The jaw holds one terminal while it is cut from its strip, then pushes it into a housing. 60 a year, two-shift duty.

Datum: x 0 on the terminal's centre line, y 0 at its tail end, z 0 on the slide's top; +y points away from the housing. The terminal is 0.6 wide and 0.3 mm thick, with its underside at z 2.95. The jaw may hold its last 3 mm.

The slide's top spans x 8.5 to 21.5, y 33.5 to 72.5, with M3 threads at x 12, y 38.5 and 67.5. A punch passes at x -0.33, and the jaw is its counter-edge, with about 115 N. A fixed anvil at z -0.03 lies under x 2.2 to 6, y 5 to 12.

A 1 mm leaf holds the terminal down. It lies on the jaw, takes M3 screws at x 12.5, y 3 and 9.5, and must be lifted 0.1 mm by the terminal. Insertion takes 30 N. At its end the housing's face is at y -3.5, and a rib reaches z 1 from y -3.4 to -1.9.

The flank is a cutting edge and the pocket an aiming edge, so I use O1, milled soft, hardened and then ground. The jaw is a flat plate, 16.3 x 75.5 x 3.15 mm.

Its cutting flank stands at x -0.3, 0.03 mm from the punch. The pocket's floor is at z 2.95 and its side wall 0.02 mm from the terminal. The back wall is 0.1 mm behind the tail and does the pushing. A 1 mm wide run-out along that wall goes right across the jaw. The top face is at z 3.15, so the terminal stands 0.1 mm proud and lifts the leaf.

The cut acts about 6.5 mm ahead of the anvil: 115 x 6.5 / 27 mm³ = 28 MPa. Without the anvil the lever back to the slide would be some 35 mm.

Under the nose I take away 1.5 mm as far as y -1, which clears the rib by 0.5 mm. The front ends at y -3, 0.5 mm short of the housing.

The part in CadQuery (millimetres):

```python
"""Inserter jaw.

In the sizes below the datum's y 0 lies at y 8.5 and its z 0 at z 41; x is the same.
The finished solid has its origin in the middle of its underside: x 7.85, y 34.75, z 0 from the datum.
"""

import cadquery as cq

CLEARANCE = {3: 3.4, 4: 4.5, 5: 5.5, 6: 6.6, 8: 9}
RIB_Z = 90
TOOL_Z = 48
STRIP_Z = 44
STRIP_Y = (-2.5, 8.5)
STRIP_PLAY = 0.1
STRIP_T = 0.3
TERMINAL_W = 0.6
WEB_W = 3
JAW_DROP = 0.05
SLIDE_BACK = 81
SLIDE_TOP = 41  # ground at fitting until the jaw just clears the anvil
JAW_GRIP = 0.1
JAW_X = (-TERMINAL_W / 2, 16)
JAW_Y = (STRIP_Y[1] - WEB_W, SLIDE_BACK)
JAW_Z = (SLIDE_TOP, STRIP_Z - JAW_DROP + STRIP_T - JAW_GRIP)
JAW_POCKET_X = (JAW_X[0], TERMINAL_W / 2 + 0.02)  # its side aims the terminal, its back pushes it
JAW_POCKET_Y = (JAW_Y[0], STRIP_Y[1] + STRIP_PLAY)
JAW_POCKET_Z = (STRIP_Z - JAW_DROP, JAW_Z[1])
JAW_RUN_OUT_Y = (JAW_POCKET_Y[1] - 1, JAW_POCKET_Y[1])
JAW_RELIEF_Y = (JAW_Y[0], 7.5)
JAW_RELIEF_Z = (JAW_Z[0], RIB_Z - TOOL_Z + 0.5)
SCREW_D = 3
JAW_SCREWS = [(12, 47), (12, 76)]
CLAMP_SCREWS = [(12.5, 11.5), (12.5, 18)]


def block(x, y, z):
    """A box between the low and high limits on each axis."""
    return cq.Workplane("XY", origin=(x[0], y[0], z[0])).box(
        x[1] - x[0], y[1] - y[0], z[1] - z[0], centered=False
    )


jaw = (
    block(JAW_X, JAW_Y, JAW_Z)
    .cut(block(JAW_POCKET_X, JAW_POCKET_Y, JAW_POCKET_Z))
    .cut(block(JAW_X, JAW_RUN_OUT_Y, JAW_POCKET_Z))
    .cut(block(JAW_X, JAW_RELIEF_Y, JAW_RELIEF_Z))
    .copyWorkplane(cq.Workplane("XY", origin=(0, 0, JAW_Z[1])))
    .pushPoints(JAW_SCREWS)
    .hole(CLEARANCE[SCREW_D])
    # threads right through the thin stock
    .pushPoints(CLAMP_SCREWS)
    .hole(SCREW_D)
)

# the piece's own origin: the middle of its underside
result = jaw.translate((-sum(JAW_X) / 2, -sum(JAW_Y) / 2, -JAW_Z[0]))
```
